First gear of a small wheel drive, on the shaft of a brushed motor. Two go into each robot, 600,000 a year. Distances are from the motor's front face, mm.

- Shaft: 2.0 diameter, knurled, ending at 5.7.
- Motor's pilot: 6.4 diameter, up to 1.7. The mounting floor round it ends at 2.0 and has a hole of 6.5.
- Mating wheel: nylon, 54 teeth, module 0.6, 20° pressure angle, profile shift -0.3, from 3.0 to 6.0, axis 19.8 away. The ratio is 4.5.
- A cover lies at 7.0.
- Peak torque 13 mN m, from a motor of 19 mN m per ampere whose driver limits it to 0.7 A. Up to 5,200 rpm in normal driving.
- Should run quietly, with grease for life, and never slip on the shaft.

A ratio of 4.5 against 54 teeth gives 12. With 20° teeth so few would be undercut, so the profile is shifted by +0.3. The wheel's -0.3 keeps the centre distance at 19.8.

Acetal runs well against nylon, and at 600,000 a year moulding gives finished teeth in one shot. Peak tooth force is only 13 / 3.6 = 3.6 N.

The teeth run from 2.6 to 6.4, so they overlap the wheel by 0.4 at each side and small errors in pressing don't matter. A plain collar of 5 goes on down to 2.0, over the hole in the floor, and stays 0.3 off the motor's pilot. It brings the overlap with the shaft to 3.7.

The bore is 0.06 under the shaft, with a chamfered mouth. A shoulder meets the shaft's tip and sets the depth, and a 1 mm vent lets the air out during pressing.

The model, in CadQuery:

```python
"""Wheel pinion. z = 0 lies 3.0 from the motor's front face, at the near side of the mating wheel, and +z points away from the motor.
MOTOR_FACE and GEAR_X are measured from the robot's middle."""

import math
import cadquery as cq

DRAFT = 0.6
GRIP = 0.06
LEAD_IN = 0.4  # chamfer where a shaft or pin is pressed in
WHEEL_STAGES = [(0.6, 12, 54), (0.7, 12, 42), (0.8, 12, 48)]  # module, pinion, wheel: 63 to 1
SHIFT, BACKLASH = 0.3, 0.12  # in modules
MOTOR_FACE = 136.5
GEAR_X = [139.5, 135.5, 129.7]  # inner face of each stage
WHEEL_SHAFT = 5.7  # as far as it stands out of the motor


def polar(r, angle):
    return r * math.cos(math.radians(angle)), r * math.sin(math.radians(angle))


def gear(plane, module, teeth, shift):
    """Involute teeth of 20 degrees, the first on +x."""
    pressure = math.radians(20)
    pitch = module * teeth / 2
    base, root, tip = pitch * math.cos(pressure), pitch - module * (1.25 - shift), pitch + module * (0.92 + shift)
    middle = (base + tip) / 2

    def involute(a):
        return math.tan(a) - a

    def half(r):
        thickness = (math.pi / 2 + 2 * shift * math.tan(pressure) - BACKLASH) / teeth
        return math.degrees(thickness + involute(pressure) - involute(math.acos(min(base / r, 1))))

    outline = plane.moveTo(*polar(base, -half(base)))
    for k in range(teeth):
        a = 360 * k / teeth
        following = a + 360 / teeth - half(base)
        outline = (
            outline.threePointArc(polar(middle, a - half(middle)), polar(tip, a - half(tip)))
            .lineTo(*polar(tip, a + half(tip)))
            .threePointArc(polar(middle, a + half(middle)), polar(base, a + half(base)))
            .lineTo(*polar(root, a + half(base)))
            .lineTo(*polar(root, following))
            .lineTo(*polar(base, following))
        )
    return outline.close()


module, teeth, _ = WHEEL_STAGES[0]
shoulder = MOTOR_FACE + WHEEL_SHAFT - GEAR_X[0]

toothed = gear(cq.Workplane("XY", origin=(0, 0, -0.4)), module, teeth, SHIFT).extrude(3.8)
collar = cq.Workplane("XY", origin=(0, 0, -0.4)).circle(5 / 2).extrude(-0.6, taper=DRAFT)

# A bore that grips a motor's shaft, with a shoulder for its tip and a vent.
result = (
    toothed.union(collar)
    .faces("<Z")
    .workplane(origin=(0, 0, -1))
    .cboreHole(2 / 2, 2 - GRIP, shoulder + 1)
    .faces("<Z")
    .edges(cq.selectors.RadiusNthSelector(0))
    .chamfer(LEAD_IN)
)
```
